Upper and lower skins of a drone's left outer wing meet at the leading edge with a gap of about 0.2 mm. Branches and van doors hit exactly there. A backing inside must tie the two edges together.

- Skins: polycarbonate, 1.1 mm.
- Leading edge: straight, 1,005 mm of span, swept back by 70 mm from root to tip.
- Section inside: chord 374 mm at the root, 282 mm at the tip; 9.4% of it above the chord line at 32% of the chord, 4.4% below at 22%.
- A root rib fills the first 5 mm of span; the wing tip's spigot reaches in to 993 mm.
- Ribs between may be set back by up to 10 mm at the nose.
- -20 to 45 °C.
- 120 a year.

I want a lap joint that follows the inside of the nose, so the piece is a long, shallow channel. Polycarbonate matches the skins' expansion, which matters over a metre of glue, and it dents rather than cracks. It is vacuum-formed, 1 mm thick, because its section tapers along the span and differs above and below; no stock profile would fit.

It reaches 8 mm behind the nose. That gives roughly 10 mm of lap on the flatter lower skin and more on the upper one, and stays within the room at the ribs. The outside is set in by 0.1 mm for glue.

Measured along the leading edge, it runs from 7 to 994 mm. With the sweep, that leaves at least 1.4 mm to the root rib and 1.4 mm to the tip's spigot, so the strip cannot hold either of them off its seat.

CAD program (build123d, mm):

```python
"""Left nose strip."""

import math
from collections import namedtuple
from functools import cache
from itertools import accumulate
from build123d import *

SKIN = 1.1  # wing, tail and boom skins, as formed
BOND = 0.15
STRIP_T = 1
NOSE_STRIP = 8
NOSE_GLUE = 0.1
PLY = 4
THICK_PLY = 6
Flank = namedtuple("Flank", "height crest straight")
WING_FOIL = (Flank(0.094, 0.32, 0.74), Flank(0.044, 0.22, 0.45))
ROOT_Y = 145
KINK_Y = 595
ROOT_GAP = 0.5
CHORD, TIP_CHORD, TIP_LEAD, OUTER_SPAN = 374, 282, 70, 1005
SPIGOT = 12
FAR = 4000


def sin(degrees):
    return math.sin(math.radians(degrees))


def cos(degrees):
    return math.cos(math.radians(degrees))


def block(x=(-FAR, FAR), y=(-FAR, FAR), z=(-FAR, FAR)):
    """The box between these limits."""
    return Solid.make_box(x[1] - x[0], y[1] - y[0], z[1] - z[0], Plane((x[0], y[0], z[0])))


def flank(side, chord, out):
    """One side of an aerofoil, grown by out: points (x, z) from the nose to the straight flank, and that flank's angle."""
    height, crest, straight = side
    bow = 1 / ((straight - crest) * (2 - straight - crest))
    nose = [(crest * (1 - cos(a)), height * sin(a), -height * cos(a), crest * sin(a)) for a in (0, 5, 11, 19, 29, 41, 56, 72, 90)]
    back = [(crest + d, height * (1 - bow * d * d), 2 * height * bow * d, 1) for d in ((straight - crest) * f for f in (0.25, 0.5, 0.75, 1))]
    points = [(chord * x + out * nx / math.hypot(nx, nz), chord * z + out * nz / math.hypot(nx, nz)) for x, z, nx, nz in nose + back]
    return points, math.degrees(math.atan(back[-1][2]))


def curved_flank(side, way, lead, chord, out, y, rise):
    points, angle = flank(side, chord, out)
    places = [Vector(lead + x, y, rise + way * z) for x, z in points]
    steps = [0, *accumulate(math.dist(a, b) ** 0.75 for a, b in zip(flank(side, 1, 0)[0], flank(side, 1, 0)[0][1:]))]
    speeds = [(places[k + 1] - places[k]).length / (steps[k + 1] - steps[k]) for k in (0, len(steps) - 2)]
    ways = [Vector(0, 0, way) * speeds[0], Vector(cos(angle), 0, -way * sin(angle)) * speeds[1]]
    return Edge.make_spline(places, ways, parameters=steps, scale=False), places[-1], angle


def aerofoil(foil, lead, chord, out=0.0, y=0.0, rise=0.0):
    """A closed section across y. Grown, it has a round trailing edge; shrunk, it ends square where it is 1 thick."""
    (upper, a, up), (lower, b, down) = (curved_flank(side, way, lead, chord, out, y, rise) for side, way in zip(foil, (1, -1)))
    tail = Vector(lead + chord, y, rise)
    if out > 0:
        c, d = tail + Vector(sin(up), 0, cos(up)) * out, tail + Vector(sin(down), 0, -cos(down)) * out
        end = Edge.make_three_point_arc(c, tail + Vector(out, 0, 0), d)
    else:
        rates = (sin(up) / cos(up), sin(down) / cos(down))
        short = (1 - out / cos(up) - out / cos(down)) / sum(rates)
        c, d = (tail + Vector(-short, 0, way * (short * rate + out / cos(angle))) for way, rate, angle in zip((1, -1), rates, (up, down)))
        end = Edge.make_line(c, d)
    return Wire([upper, Edge.make_line(a, c), end, Edge.make_line(d, b), lower])


def skin_section(side, way, lead, chord, y):
    """The cut through one skin: the upper (way 1) or the lower (way -1)."""
    (outer, a, angle), (inner, b, _) = (curved_flank(side, way, lead, chord, out, y, 0) for out in (SKIN, 0))
    tail, nose = Vector(lead + chord, y, 0), Vector(lead, y, 0)
    c, d, e = (tail + Vector(sin(v), 0, way * cos(v)) * SKIN for v in (angle, 50, 90))
    return Wire([outer, Edge.make_line(a, c), Edge.make_three_point_arc(c, d, e), Edge.make_line(e, tail), Edge.make_line(tail, b), inner,
                 Edge.make_line(nose, nose - Vector(SKIN, 0, 0))])


class Panel:
    """A straight-tapered lifting surface from y = 0 to span; root and tip are (leading edge, chord)."""

    def __init__(self, foil, span, root, tip):
        self.foil, self.span, self.root, self.tip = foil, span, root, tip

    def at(self, y):
        return [a + (b - a) * y / self.span for a, b in zip(self.root, self.tip)]

    def section(self, y, out):
        return aerofoil(self.foil, *self.at(y), out, y)

    def solid(self, out, y0, y1):
        return Solid.make_loft([self.section(y, out) for y in (y0, y1)], ruled=True)

    def skin(self, way):
        return Solid.make_loft([skin_section(self.foil[way < 0], way, *self.at(y), y) for y in (0, self.span)], ruled=True)

    def half(self, way, y0, y1, past=0):
        """What lies between the chord line and one skin, with its trailing edge so much further aft."""
        def section(y):
            lead, chord = self.at(y)
            curve, end, _ = curved_flank(self.foil[way < 0], way, lead, chord, 0, y, 0)
            tail = (lead + chord + past, y, 0)
            return Wire([curve, Edge.make_line(end, tail), Edge.make_line(tail, (lead, y, 0))])
        return Solid.make_loft([section(y0), section(y1)], ruled=True)

    def rib(self, y, glue=BOND):
        """The outline of a rib whose outer face is at y, lying flat."""
        return Face(aerofoil(self.foil, *self.at(y), -glue)).rotate(Axis.X, -90)

    def depth(self, x, y, way):
        """How far the inside of the upper (way 1) or the lower (way -1) skin lies from the chord line."""
        (lead, chord), (height, crest, straight) = self.at(y), self.foil[way < 0]
        share, bow = (x - lead) / chord, 1 / ((straight - crest) * (2 - straight - crest))
        if share < crest:
            return chord * height * math.sqrt(1 - (1 - share / crest) ** 2)
        return chord * height * (1 - bow * (min(share, straight) - crest) ** 2) * min((1 - share) / (1 - straight), 1)

    def nose(self):
        """The frame of the leading edge: x along it, z forward."""
        along = Vector(self.tip[0] - self.root[0], self.span, 0).normalized()
        return Plane((self.root[0], 0, 0), x_dir=along, z_dir=(-along.Y, along.X, 0)).location

    def wedge(self):
        """Half the angle between the straight flanks, and the droop of their middle."""
        up, down = (flank(side, 1, 0)[1] for side in self.foil)
        return (up + down) / 2, (up - down) / 2

    def hinge(self, y, chord):
        """The frame of a control surface: y along its hinge, x toward the trailing edge."""
        tail, droop = Vector(sum(self.at(y)), y, 0), self.wedge()[1]
        along = (Vector(sum(self.tip), self.span, 0) - Vector(sum(self.root), 0, 0)).normalized()
        aft = along.cross(Vector(0, 0, 1)) * cos(droop) - Vector(0, 0, sin(droop))
        return Plane(tail - aft * chord, x_dir=aft, z_dir=aft.cross(along)).location

    def nose_radius(self, chord):
        return chord * sin(self.wedge()[0]) + SKIN


INNER = Panel(WING_FOIL, KINK_Y - ROOT_Y - ROOT_GAP, (0, CHORD), (0, CHORD))
OUTER = Panel(WING_FOIL, OUTER_SPAN, (0, CHORD), (TIP_LEAD, TIP_CHORD))
NOSE_STRIP_ENDS = {INNER: (PLY + 1, INNER.span - THICK_PLY - 1), OUTER: (THICK_PLY + 1, OUTER_SPAN - SPIGOT + 1)}


def nose_strip(panel):
    """Bonded inside the leading edge, so that the two skins lap on it"""
    inside = lambda glue: panel.solid(-glue, 0, panel.span).moved(panel.nose().inverse())
    with BuildPart() as strip:
        add(inside(NOSE_GLUE) & block(x=NOSE_STRIP_ENDS[panel], z=(-NOSE_STRIP, FAR)))
        add(inside(NOSE_GLUE + STRIP_T), mode=Mode.SUBTRACT)
    return strip.part


@cache
def make_right_nose_strip():
    return nose_strip(OUTER)


piece = make_right_nose_strip()

with BuildPart() as other:
    add(piece.mirror(Plane.XZ))

result = other.part
```
